Design the upper of two horizontal plates that form the sliding head of a desktop mill. The spindle motor stands on the lower plate and passes up through this one, which has to centre and steady it.

Positions from the lift screw's axis, x forwards and y to the right:

- the motor's can, 42 mm in diameter, true axis at (43.5, 0); it is dropped in from above and must be removable;
- two ball bushes from above at (0, ±30), body 21 mm, flange 32 mm square, four M4 screws on a 32 mm circle, on the diagonals;
- the 8 mm lift screw turns freely through the datum;
- two spacers with M5 threads in their ends meet the underside at (43.5, ±37);
- two M5 screws rise from below at (23, ±37) and must be anchored here;
- the carriage's column has its face at x = −19;
- the motor's 3.3 mm lead needs a clip with an M4 screw on the right-hand side.

The cutter sees 30 N sideways. Output is 1,500 machines a year.

A bore that slides over a 42 mm can must have play, and play would leave the motor's axis uncertain. So the bore is 42.4 mm, centred 0.2 mm forward of the true axis, and an M5 set screw in the front pushes the can against the back of it. That contact puts the axis at x = 43.5 each time.

The plate is 10 mm 6061-T6, milled, bored and anodised. Its round nose, 28.5 mm in radius, leaves a wall of about 7 mm in front of the bore, enough thread for a 6 mm set screw. Bush seats and can bore are cut in one set-up, which ties the spindle to the rods.

The holes at x = 23 are tapped M5 and anchor the rising screws; those at x = 43.5 are 5.5 mm clear for screws from above. A 10.4 mm hole clears the lift screw. The lead's clip gets a blind M4 hole, 7 mm deep, in the right edge.

CAD program (CadQuery, mm):

```python
"""Upper spindle plate."""

import math
import cadquery as cq

PLATE = 10
M4 = 4
M5 = 5
M5_CLEAR = 5.5
M4_CORE = 3.3
SMALL_CORNER = 1.5
INSIDE_CORNER = 4.5
LIFT_RODS = 60
SPINDLE_OFFSET = 43.5
NOSE_R = 28.5
SHOULDER = 51
SHOULDER_CORNER = 7
POST_SPAN = 74
SLEEVE_OFFSET = 23
BUSH_D = 21
BUSH_FLANGE = 32
BUSH_CIRCLE = 32
NUT_D = 10.2
CAN_D = 42
CAN_PLAY = 0.4
HEAD_CLIP_X = 31
CLIP_THREAD = 7
CLIP_DRILL = 10
BUSH_BOLTS = [
    (BUSH_CIRCLE / 2 * math.cos(math.radians(a)), BUSH_CIRCLE / 2 * math.sin(math.radians(a)))
    for a in (45, 135, 225, 315)
]


def pair(x, span, y=0):
    return [(x, y - span / 2), (x, y + span / 2)]


POSTS, SLEEVES = pair(SPINDLE_OFFSET, POST_SPAN), pair(SLEEVE_OFFSET, POST_SPAN)
HEAD_CLIP = (HEAD_CLIP_X, (LIFT_RODS + BUSH_FLANGE) / 2, PLATE / 2)


def holes(body, points, d):
    return body.cut(cq.Workplane("XY").pushPoints(points).circle(d / 2).extrude(PLATE))


def bush_seats(body, axes):
    body = holes(body, axes, BUSH_D)
    return holes(body, [(x + dx, y + dy) for x, y in axes for dx, dy in BUSH_BOLTS], M4)


def blind_hole(origin, d, depth, drill, drill_depth):
    """A cutter for a hole that runs along -Y from origin and ends in the drill's point."""
    tip = drill_depth + drill / 2 / math.tan(math.radians(59))
    return (
        cq.Workplane("XY", origin=origin)
        .polyline([(0, 0), (d / 2, 0), (d / 2, -depth), (drill / 2, -depth), (drill / 2, -drill_depth), (0, -tip)])
        .close()
        .revolve(360, (0, 0, 0), (0, 1, 0))
    )


def spindle_plate():
    back, side = -BUSH_FLANGE / 2, (LIFT_RODS + BUSH_FLANGE) / 2
    neck = math.sqrt(NOSE_R**2 - (SHOULDER - SPINDLE_OFFSET) ** 2)
    body = (
        cq.Workplane("XY")
        .moveTo(back, -side)
        .lineTo(SHOULDER, -side)
        .lineTo(SHOULDER, -neck)
        .threePointArc((SPINDLE_OFFSET + NOSE_R, 0), (SHOULDER, neck))
        .lineTo(SHOULDER, side)
        .lineTo(back, side)
        .close()
        .extrude(PLATE)
    )
    body = body.edges("|Z").edges(">X").edges("<Y or >Y").fillet(SHOULDER_CORNER)
    body = body.edges("|Z").edges("<X").fillet(SMALL_CORNER)
    body = body.edges("|Z").edges(">X").filter(lambda e: abs(e.Center().y) < NOSE_R).fillet(INSIDE_CORNER)
    body = bush_seats(body, pair(0, LIFT_RODS))
    return holes(body, POSTS, M5_CLEAR)


plate = spindle_plate()
plate = holes(plate, [(SPINDLE_OFFSET + CAN_PLAY / 2, 0)], CAN_D + CAN_PLAY)  # the set screw lays the can on the back of this bore, which alone places it
plate = holes(plate, [(0, 0)], NUT_D + 0.2)
plate = holes(plate, SLEEVES, M5)
plate = plate.cut(
    cq.Workplane("YZ", origin=(SPINDLE_OFFSET, 0, PLATE / 2)).circle(M5 / 2).extrude(NOSE_R)
)  # tapped for the set screw on the can
plate = plate.cut(blind_hole(HEAD_CLIP, M4, CLIP_THREAD, M4_CORE, CLIP_DRILL))

result = plate
```
